Where a robot's wrist bends, the output of a reducer is held against the inside of an aluminium (A356-T6) cheek by nine M8 screws of class 12.9 from outside, and a piece is wanted that lies under their heads, centres the reducer on the cheek and closes the grease room behind. Taking the cheek's outer seat as datum, the seat is in a recess 108 mm across, a 47 mm bore goes 14 mm through to the reducer, whose own 47 mm bore carries on for 12 mm, and the threads lie on an 88 mm circle in three groups, 27° apart within each group. The joint passes 800 N m at the peak, the piece must be removable, and the yearly need is 1,500.

Each screw clamps with about 28 kN. Under a bare head that is 28,000 / 69 = 406 MPa, too much for cast aluminium but not for steel. A C45 disc, 5 mm thick and 106 mm across, spreads it over the cheek. The clamping also carries the torque by friction: 800 / 0.044 / 9 = 2 kN a screw, against about 4 kN available.

On the back is a solid spigot of 46.96 mm, 20 mm long. It passes through the 14 mm of cheek and enters the reducer by 6 mm, so one turned diameter centres both. Being solid, it also closes the grease room, but for its play of 0.04 mm; flange sealant on both faces of the cheek stops the grease that creeps through there.

Disc and spigot are turned from bar. The nine 9 mm holes are then drilled on the mill. A plate that fits this closely can't be gripped from outside, so an M6 thread in the centre takes a pulling screw.

The model, in OpenSCAD:

```openscad
// Side plate. Z runs outward along the axis on which the wrist bends, from the middle of the wrist; the cheek's outer seat lies at Z = 92.

$fn = 180;

eps = 0.01;

EASE = 0.04;
PITCH = 1;    // M6
CLEAR = 9;    // M8
CHAMFER = 0.5;

OUTPUT_PILOT = 47;  // bore in the output face of the wrist reducers
NEAR_IN = 78;
SIDE_PLATE_Y = 92;
SIDE_PLATE_D = 106;
SIDE_PLATE_T = 5;

start = NEAR_IN - 6;
top = SIDE_PLATE_Y + SIDE_PLATE_T;

// pulling thread
thread_d = 6;
thread = 11;  // tapped depth
depth = 14;   // drilled depth, above the point


// The turned shape, with its projecting corners chamfered.
module plate() {
    pilot_r = (OUTPUT_PILOT - EASE) / 2;
    r = SIDE_PLATE_D / 2;
    c = CHAMFER;
    rotate_extrude()
        polygon([
            [0, start],
            [pilot_r - c, start],
            [pilot_r, start + c],
            [pilot_r, SIDE_PLATE_Y],
            [r - c, SIDE_PLATE_Y],
            [r, SIDE_PLATE_Y + c],
            [r, top - c],
            [r - c, top],
            [0, top]
        ]);
}

module screw_holes() {
    for (group = [0, 120, 240], step = [-27, 0, 27])
        rotate([0, 0, group + step])
            translate([44, 0, SIDE_PLATE_Y - 1])
                cylinder(d = CLEAR, h = SIDE_PLATE_T + 2);
}

module pulling_thread() {
    r = thread_d / 2;
    core = (thread_d - PITCH) / 2;
    translate([0, 0, top])
        rotate_extrude()
            polygon([
                [0, -depth - core / tan(70)],
                [core, -depth],
                [core, -thread],
                [r, -thread],
                [r, eps],
                [0, eps]
            ]);
}

difference() {
    plate();
    screw_holes();
    pulling_thread();
}
```
